The rear ball bearing of a servo motor, 47 mm outside and 14 mm wide, has to slide lengthwise as the shaft warms, yet its housing is aluminium, which at 105 °C would open round it; this part gives it a lasting seat. From the front end of the housing's 54 mm bore, which is 23 mm long and followed by a recess 58.5 mm across and 3 mm deep, the bearing lies at 2 to 16 mm, and a resolver carrier's 46.97 mm spigot centres in the same seat from 18.2 mm, with its flange closing the recess at 26 mm. The bearing brings 192 N radially and is pushed forward by a 110 N spring; 2,000 a year.

Steel grows with heat as the bearing does, so a steel seat keeps its sliding fit. I turn the ring from C45 tube.

Outside it is 54.1 mm, 0.1 mm over the housing's bore, and goes in with the housing hot. At 105 °C the aluminium opens 54 × 11.5e-6 × 85 = 0.05 mm further than the steel, and about half the grip remains. Should it ever loosen, a collar 58 mm across and 2.8 mm thick keeps it in place, shut in the recess with 0.2 mm to spare.

The bore is 47.02 mm and runs right through, so bearing and spigot share one centre. It is finished after shrinking, because the housing squeezes the ring. The wall is then 3.5 mm.

A shallow relief under the collar lets it seat squarely, and a lead at the front end helps the ring into the bore.

The model, in build123d:

```python
"""Rear seat ring."""

from build123d import *

LEAD_IN = 0.5
REAR_BEARING = (20, 47, 14, 28.6, 7.9)
RING_SHRINK = 0.1  # 0.05 of it is left at 105 C, and the collar holds the ring as well
SEAT_PLAY = 0.02  # H7; a ring goes in rough, and is bored to this size in its casting
REAR_SEAT_D = 54
REAR_SEAT_LENGTH = 23
SEAT_COLLAR, SEAT_RELIEF = (58, 2.8), (53.5, 3)  # diameter and length of each; the collar is shut in under the resolver carrier's flange


def half_section(*points):
    """The (radius, z) outline of a round feature."""
    with BuildSketch(Plane.XZ) as section:
        Polygon(*points, align=None)
    return section.sketch


def groove(diameter, start, end, beyond):
    return half_section((diameter / 2, start), (beyond / 2, start), (beyond / 2, end), (diameter / 2, end))


outside, bore, shank = (REAR_SEAT_D + RING_SHRINK) / 2, (REAR_BEARING[1] + SEAT_PLAY) / 2, REAR_SEAT_LENGTH
collar, end = SEAT_COLLAR[0] / 2, shank + SEAT_COLLAR[1]
with BuildPart() as ring:
    revolve(half_section((bore + 1, 0), (outside - LEAD_IN, 0), (outside, 1), (outside, shank), (collar, shank), (collar, end),
                         (bore + LEAD_IN, end), (bore, end - LEAD_IN), (bore, 1)), Axis.Z)
    revolve(groove(SEAT_RELIEF[0], shank - SEAT_RELIEF[1], shank, SEAT_COLLAR[0]), Axis.Z, mode=Mode.SUBTRACT)

result = ring.part
```
